Rotor shaft for a 48 V drive motor, 3,060 rpm, peak torque 9.6 N m. Positions in mm along the shaft from the reducer's rear face.

- Reducer input: bore 14, keyed, from -22 to -4.
- Ball bearings 20 x 42 x 12 at 2 to 14 and 64 to 76; the inner rings' shoulders are 27 across.
- Magnet ring: bore 62, outside 73.8, length 25, glued on from 23 to 48. It runs in a stator of bore 75, so the air gap is only 0.6.
- Brake hub: bore 14, keyed, 82 to 102, holding 6 N m.
- Encoder: bore 12, from 131 to 153, fixed by an M3 set screw at 149.5.
- Everything behind the magnet ring slides on from the encoder's end.
- 400 a year.

The air gap rules this shaft. Magnet ring and bearings must run true to each other, so after turning, the journals, the drum and both ends are ground in one holding.

Diameters fall towards each end, so every part slides on, and magnet ring and bearings stop at shoulders. A 65 mm collar locates the magnet ring, on a drum 0.05 mm under its bore for the adhesive. Between the bearings the shaft is 25 mm, which backs the inner rings and stays below their 27 mm shoulders.

I take C45 for its keyways. At 14 mm diameter, 9.6 N m gives 18 MPa of shear before the keyway is counted. A 5 x 5 x 16 key presses on 22 mm² with 1.4 kN, or 62 MPa. The brake's seat gets the same key, so one cutter does both. A flat on the 12 mm tail takes the encoder's set screw, and its burr can't jam the bore.

The model, in build123d:

```python
"""Motor shaft."""

from build123d import *

LEAD_IN = 0.8  # chamfer on the shaft's ends, journals and drum
SEAT_PLAY = 0.02  # the tail's diameter is this much under the encoder's bore
JOURNAL_OVER = 0.01  # on each bearing's journal: the middle of k6
MOTOR_BEARING = (20, 42, 12)  # 6004
MOTOR_BEARING_ZS = (2, 64)
STACK_FROM = 23
STACK = 25
ROTOR_BORE = 62
BOND = 0.05
SHIELD_END = 82
INPUT_D, INPUT_FROM, SMALL_KEY = 14, -22, (5, 5, 16)  # DIN 6885
BRAKE_L = 43
BRAKE_HUB_L = 20
SMALL_KEY_ZS = (INPUT_FROM + 10, SHIELD_END + BRAKE_HUB_L / 2)
ENCODER_PLATE = 6
ENCODER_Z = SHIELD_END + BRAKE_L + ENCODER_PLATE
ENCODER_BORE = 12
ENCODER_HUB_L = 22
TAIL_FLAT = 5
TAIL_FLAT_L = 6
TAIL_END = ENCODER_Z + ENCODER_HUB_L
CUT = Mode.SUBTRACT


def steps(*rings):
    """Half section about z of rings given as (bore, diameter, from, to)."""
    with BuildSketch(Plane.XZ) as sketch:
        for bore, d, z0, z1 in rings:
            Polygon((bore / 2, z0), (d / 2, z0), (d / 2, z1), (bore / 2, z1), align=None)
    return sketch.sketch


def rims(builder, *places):
    """The round edges given as (diameter, z)."""
    return [e for e in builder.edges().filter_by(GeomType.CIRCLE)
            if any(abs(2 * e.radius - d) < 0.01 and abs(e.arc_center.Z - z) < 0.01 for d, z in places)]


def key_seat(key, shaft_d, z):
    """The outline of a parallel key on the floor of its seat, on the +x side of a shaft."""
    with BuildSketch(Plane.YZ.offset(key_floor(key, shaft_d))) as sketch:
        with Locations((0, z)):
            SlotOverall(key[2], key[0], rotation=90)
    return sketch.sketch


def key_floor(key, shaft_d):
    return shaft_d / 2 - {5: 3, 8: 4}[key[0]]


journal, (first, second) = MOTOR_BEARING[0] + JOURNAL_OVER, MOTOR_BEARING_ZS
drum, tail = ROTOR_BORE - BOND, ENCODER_BORE - SEAT_PLAY
with BuildPart() as shaft:
    revolve(steps((0, INPUT_D, INPUT_FROM, first), (0, journal, first, first + MOTOR_BEARING[2]), (0, 25, first + MOTOR_BEARING[2], second),
                  (0, ROTOR_BORE + 3, STACK_FROM - 3, STACK_FROM), (0, drum, STACK_FROM, STACK_FROM + STACK),
                  (0, journal, second, second + MOTOR_BEARING[2]), (0, INPUT_D, second + MOTOR_BEARING[2], ENCODER_Z - 1), (0, tail, ENCODER_Z - 1, TAIL_END)), Axis.Z)
    chamfer(rims(shaft, (INPUT_D, INPUT_FROM), (journal, first), (drum, STACK_FROM + STACK), (journal, second + MOTOR_BEARING[2]), (tail, TAIL_END)), LEAD_IN)
    chamfer(rims(shaft, (INPUT_D, ENCODER_Z - 1)), LEAD_IN / 2)
    for z in SMALL_KEY_ZS:
        extrude(key_seat(SMALL_KEY, INPUT_D, z), SMALL_KEY[1], mode=CUT)
    with Locations((TAIL_FLAT, 0, TAIL_END)):  # for the encoder's set screw
        Box(ENCODER_BORE, ENCODER_BORE, TAIL_FLAT_L, align=(Align.MIN, Align.CENTER, Align.MAX), mode=CUT)

result = shaft.part
```
